Two plates a robot, 200 a year, show the product's name on the left and right of the deck. The lettering is printed later and needs a clear field of 95 × 25 mm.

The plate lies on a flat wall of 2 mm painted steel. The wall has two Ø4.1 holes on a level line, 114 mm apart, and is flat for 24 mm above and below them. People brush past the robot and wipe it down, so nothing may catch a sleeve. There is no load beyond that.

Nothing here needs strength, so the plate is 1.5 mm 5052 aluminium, laser-cut, tumbled to take off the burr, and anodised so that wiping does not dull it.

The outline is a slot, 127 × 36 mm with full round ends, which leaves no corner to catch. Two Ø4.1 holes match the wall's 114 mm spacing and take blind rivets, since the plate never has to come off. Each hole's centre is 6.5 mm from the plate's end, so a 7 mm rivet head keeps a 3 mm rim round it. Between the heads there remain 107 mm, enough for the 95 mm lettering field.

CAD program (FreeCAD, mm):

```python
"""Name plate."""

import FreeCAD as App
import Part
from FreeCAD import Vector

RIVET_HOLE = 4.1
NAME_PLATE = (127, 36, 1.5)
NAME_RIVET = 57

length, width, thickness = NAME_PLATE
r = width / 2
x = length / 2 - r

outline = Part.Wire([
    Part.LineSegment(Vector(-x, -r, 0), Vector(x, -r, 0)).toShape(),
    Part.Arc(Vector(x, -r, 0), Vector(x + r, 0, 0), Vector(x, r, 0)).toShape(),
    Part.LineSegment(Vector(x, r, 0), Vector(-x, r, 0)).toShape(),
    Part.Arc(Vector(-x, r, 0), Vector(-x - r, 0, 0), Vector(-x, -r, 0)).toShape(),
])
plate = Part.Face(outline).extrude(Vector(0, 0, thickness))

for place in (-NAME_RIVET, NAME_RIVET):
    plate = plate.cut(Part.makeCylinder(RIVET_HOLE / 2, thickness + 2, Vector(place, 0, -1)))

result = plate
Part.show(result)
```
